The battery of a floor robot is changed from below. We need the piece that closes the opening and holds the battery.

Take the underside of the base as z = 0, with the opening's centre as origin. The opening is 122.5 mm fore and aft by 142.5 mm across, with 6 mm corners. Four posts with M3 threads end at z = 5, at ±50 mm fore and aft and ±77 mm across. The base's floor has 4.5 mm holes under them.

The battery is 114 × 134 × 20 mm and weighs 620 g. Its leads leave the front face 14 mm above its bottom. Foam pads hang from the chassis down to z = 28, and the battery should squeeze them by 3 to 4 mm. The robot crosses door strips, so nothing may hang below z = -8, screw heads included. Quantity: 1,000 a year.

To squeeze the pads by 3.5 mm, the battery's top must lie at z = 31.5 and its bottom at 11.5. The hatch is therefore a plate with a tray on it, moulded in ABS as one piece.

Four ribs, 1.5 mm thick and 11.5 mm high, carry the battery without a thick block of plastic. The rim rises 8 mm past its bottom. That holds it sideways with 0.4 mm to spare, and the leads pass over the edge. Outside, the rim is 119.6 × 139.6 mm, so it enters the opening with about 1.5 mm all round.

The plate is 2.5 mm thick and 128 × 166 mm. It covers the opening's edge and reaches the posts. Screw heads included, it hangs about 5 mm down.

The screw holes are 3.8 mm, which lets M3 screws find posts that sit slightly off. The rim's foot is rounded 1.25 mm, because a dropped robot loads it there.

CAD program (CadQuery, mm):

```python
"""Battery hatch. A tray that carries the battery, and hangs on spacers from the chassis."""

import math
import cadquery as cq

WALL = 2.5
RIB, RIB_DRAFT = 1.5, 0.5
BASE_BOTTOM = 20
CLEAR = {2.9: 3.2, 3: 3.4, 4: 4.5, 5: 5.5}
BATTERY, BATTERY_X, BATTERY_Z = (114, 134, 20), -33, 31.5
HATCH_SCREWS = [(BATTERY_X + sx * 50, sy * 77) for sx in (1, -1) for sy in (1, -1)]


def tan(angle):
    return math.tan(math.radians(angle))


def drafted(length, width, radius, height, draft):
    """A rounded prism on the XY plane whose sides lean in by the draft."""
    outline = cq.Sketch().rect(length, width).vertices().fillet(radius)
    return cq.Workplane("XY").placeSketch(outline).extrude(height, taper=draft)


length, width, _ = BATTERY
bed, rim = BATTERY_Z - BASE_BOTTOM, BATTERY_Z - BASE_BOTTOM + 8

hatch = (
    cq.Workplane("XY")
    .rect(length + 14, width + 32)
    .extrude(-WALL)
    .edges("|Z")
    .fillet(8)
    .union(drafted(length + 5.6, width + 5.6, 4.6, rim, 1))
    .cut(drafted(length + 0.4, width + 0.4, 2, rim + 1, -1))
)

# the foot of the wall, inside and outside
hatch = hatch.edges(
    cq.selectors.BoxSelector(
        (-length / 2 - 3, -width / 2 - 3, -0.1),
        (length / 2 + 3, width / 2 + 3, 0.1),
    )
).fillet(WALL / 2)

# ribs under the battery, rooted 1 mm deep in the floor and thinning toward the bed
spread = 2 * (bed + 1) * tan(RIB_DRAFT)
for y in (-50, -17, 17, 50):
    hatch = hatch.union(
        cq.Workplane("XY", origin=(0, y, -1))
        .rect(length + 2 + spread, RIB + spread)
        .extrude(bed + 1, taper=RIB_DRAFT)
    )

hatch = hatch.cut(
    cq.Workplane("XY")
    .pushPoints([(x - BATTERY_X, y) for x, y in HATCH_SCREWS])
    .circle(CLEAR[3] / 2 + 0.2)
    .extrude(-WALL)
)

result = hatch
```
